The top of a toy robot's head is to carry a dark panel that also hides the joint between the two head shells. Measure from the head's centre: x sideways, y to the rear, z up, in mm.
- The head is an egg: half width 36.2, half height 31, 28.7 deep in front and 35 behind.
- The joint runs over the top at y 0. Two 3.1 holes, half in each shell, open upward at x ±9.
- In front, a 4 mm light pipe enters the head fore-and-aft at x 0, z 14.6. Its window, up to 13.6 wide, sits on the panel from z 10.4 to 19.6 and covers the pipe.
- Gloss finish; the panel is fitted from above once the shells are closed, and the window after it.
- The mould should need no slide.
- 100,000 a year.

The panel is seen from every side and bears no load, so gloss black ABS will do, cemented on. Its inside follows the egg with a thin cement gap. Its outside is a second, larger ellipsoid. That makes it about 1.2 mm thick over the joint, 1.0 mm some 10 mm in front of that, and around 2 mm toward the ends, where edges are seen and knocked.

From above it is about 45 mm wide in the middle and narrows to front and rear. A bevel 2.4 mm wide runs along both sides. It takes 0.7 mm off the height of the edges, which are the panel's thinnest place: about 0.85 mm, some 10 mm in front of the joint. The whole piece draws straight up, and so do its two 3 mm pegs at x ±9, which drop into the holes on the joint.

Solid pegs would put 3 mm of plastic under a panel 1.3 mm thick there, and leave sink marks in the gloss above them. So each peg has a 1.6 mm hole up its middle from below, as deep as the panel's inside, which leaves a wall of 0.7 mm, little more than half the panel's. The hole narrows upward by 1 degree a side, so that it draws with the rest.

The light pipe crosses that draw. A round hole for it would need a slide, so the front end has a notch 5.2 mm wide, open forward and cut through the panel's whole thickness. The window covers it, but at the top by only 0.2 mm: in the model below, the notch still ends at z 19.4, the window at 19.6. Play and moulding tolerance can open a slit there. Before the mould is made, the notch must be stopped at z 17, with the panel left whole above that. It then still clears the pipe, whose top is at z 16.6, needs no slide, and ends 2.6 mm below the window's top.

The part in build123d (millimetres):

```python
"""Crown."""

import math
from functools import cache
from build123d import *

FRONT, REAR = -1, 1  # the shells part on y = 0 and are drawn off along y
VIA = "via"  # marks a point that a curve passes through; the other points of an outline are corners
DRAFT = 1.0
BED = 0.08  # cement gap under a trim
HEAD_X, HEAD_H, HEAD_DEPTH = 36.2, 31, {FRONT: 28.7, REAR: 35}
CROWN_EGG = (39.5, 32.4, 34, 3)  # half width, half height, half depth, y of its middle
CROWN = ((8, -34), (12.5, -24.5, VIA), (18.5, -14, VIA), (22.2, 0, VIA), (22, 11, VIA), (17, 21.5), (8, 36))  # seen from above
CROWN_ENDS = (22.5, 33)  # degrees above the level at which it ends, front and rear
CROWN_PEG_X, CROWN_BEVEL = 9, (2.4, 0.7)  # width and drop of the bevel along its sides


def both(half):
    """A symmetric outline from its right half."""
    return (*half, *((-p[0], *p[1:]) for p in reversed(half) if p[0]))


def widened(path, by):
    """The outline moved outward by so much."""
    turn = math.copysign(1, sum(a[0] * b[1] - b[0] * a[1] for a, b in zip(path, (*path[1:], path[0]))))
    out = []
    for a, p, b in zip((path[-1], *path), path, (*path[1:], path[0])):
        m, n = (Vector(q[1] - o[1], o[0] - q[0]).normalized() * turn for o, q in ((a, p), (p, b)))
        shift = (m + n) * (by / max(1 + m.dot(n), 0.4))
        out.append((p[0] + shift.X, p[1] + shift.Y, *p[2:]))
    return tuple(out)


def runs(path):
    """The stretches of an outline, from corner to corner."""
    first = next(k for k, p in enumerate(path) if len(p) == 2)
    ring, out = (*path[first:], *path[:first + 1]), [[path[first]]]
    for p in ring[1:]:
        out[-1].append(p[:2])
        if len(p) == 2:
            out.append([p])
    return out[:-1]


def wire(path, y=0.0):
    """The outline (x, z) at that y: lines, arcs through one point, splines through several."""
    stretches = [[Vector(u, y, v) for u, v in run] for run in runs(path)]
    return Wire([Edge.make_line(*s) if len(s) == 2 else Edge.make_three_point_arc(*s) if len(s) == 3 else Edge.make_spline(s) for s in stretches])


def prism(path, y0, y1, draft=0.0):
    """The outline drawn from y0 to y1; with draft it narrows on the way."""
    if not draft:
        return Solid.extrude(Face(wire(path, y0)), (0, y1 - y0, 0))
    return Solid.make_loft([wire(path, y0), wire(widened(path, -abs(y1 - y0) * math.tan(math.radians(draft))), y1)], ruled=True)


def rod(start, way, d, length, draft=0.0):
    """A pin of diameter d at its start; with draft it narrows on the way."""
    place = Plane(start, z_dir=way)
    end = d / 2 - length * math.tan(math.radians(draft))
    return Solid.make_cone(d / 2, end, length, place) if draft else Solid.make_cylinder(d / 2, length, place)


def brick(x0, x1, y0, y1, z0, z1):
    return Solid.make_box(abs(x1 - x0), abs(y1 - y0), abs(z1 - z0), Plane((min(x0, x1), min(y0, y1), min(z0, z1))))


def common(a, b):
    """What two bodies share."""
    found = a.intersect(b)
    solids = [s for f in (found if isinstance(found, list) else [found]) for s in f.solids()]
    return solids[0] if len(solids) == 1 else Compound(solids)


def half_of(solid, side):
    return common(solid, brick(-200, 200, 0, side * 200, -200, 400))


def ellipsoid(a, b, c, y, turn):
    ball = Solid.make_sphere(1).rotate(Axis.Y, 90).rotate(Axis.X, turn)
    return ball.transform_geometry(Matrix([[a, 0, 0, 0], [0, b, 0, y], [0, 0, c, 0], [0, 0, 0, 1]]))


@cache
def egg(side, grow=0.0):
    """Half the head; its widest line lies just past the seam, for draft."""
    return half_of(ellipsoid(HEAD_X + grow, HEAD_DEPTH[side] + 1 + grow, HEAD_H + grow, -side, -90 * side), side)


@cache
def crown_egg(grow=0.0):
    a, c, b, y = CROWN_EGG
    return ellipsoid(a + grow, b + grow, c + grow, y, 0)


def crown_wedge():
    """What lies above the crown's two end faces."""
    front, rear = (math.tan(math.radians(a)) for a in CROWN_ENDS)
    return Solid.extrude(Face(Wire.make_polygon([(-60, 0, 0), (-60, -70, 70 * front), (-60, -70, 70), (-60, 70, 70), (-60, 70, 70 * rear)])),
                         (120, 0, 0))


def crown_bevel():
    """A cutter along the crown's edge at positive x."""
    (a, c, b, middle), (wide, drop) = CROWN_EGG, CROWN_BEVEL
    top = lambda x, y: c * math.sqrt(max(1 - (x / a) ** 2 - ((y - middle) / b) ** 2, 0))
    edge = Edge.make_spline([p[:2] for p in CROWN[:-1]])
    sections = []
    for x, y, _ in (*(edge @ (k / 11) for k in range(1, 12)), Vector(*CROWN[-2]) * 0.35 + Vector(*CROWN[-1]) * 0.65):
        low, high = Vector(x, y, top(x, y) - drop), Vector(x - wide, y, top(x - wide, y))
        low, high = low + (low - high) * 0.4, high + (high - low) * 0.4
        sections.append(Wire.make_polygon([low, high, (low.X, y, high.Z + 2)]))
    return Solid.make_loft(sections)


with BuildPart() as crown:
    add(prism(tuple((x, -y, *via) for x, y, *via in widened(both(CROWN), 0.3)), 5, 40, DRAFT).rotate(Axis.X, 90))
    add(crown_wedge(), mode=Mode.INTERSECT)
    add(crown_egg(), mode=Mode.INTERSECT)
    add([crown_bevel(), crown_bevel().mirror(Plane.YZ)], mode=Mode.SUBTRACT)
    add([egg(FRONT, BED), egg(REAR, 2 * BED)], mode=Mode.SUBTRACT)
    add(brick(-2.6, 2.6, -24.2, -40, 0, 40), mode=Mode.SUBTRACT)  # for the window's light pipe
    add([rod((s * CROWN_PEG_X, 0, 27), (0, 0, 1), 3, 3.8) for s in (1, -1)])
    # the pegs are hollow up to the panel's inside, against sink marks in the gloss
    add([rod((s * CROWN_PEG_X, 0, 26.9), (0, 0, 1), 1.6, 3.2, DRAFT) for s in (1, -1)], mode=Mode.SUBTRACT)

result = crown.part
```
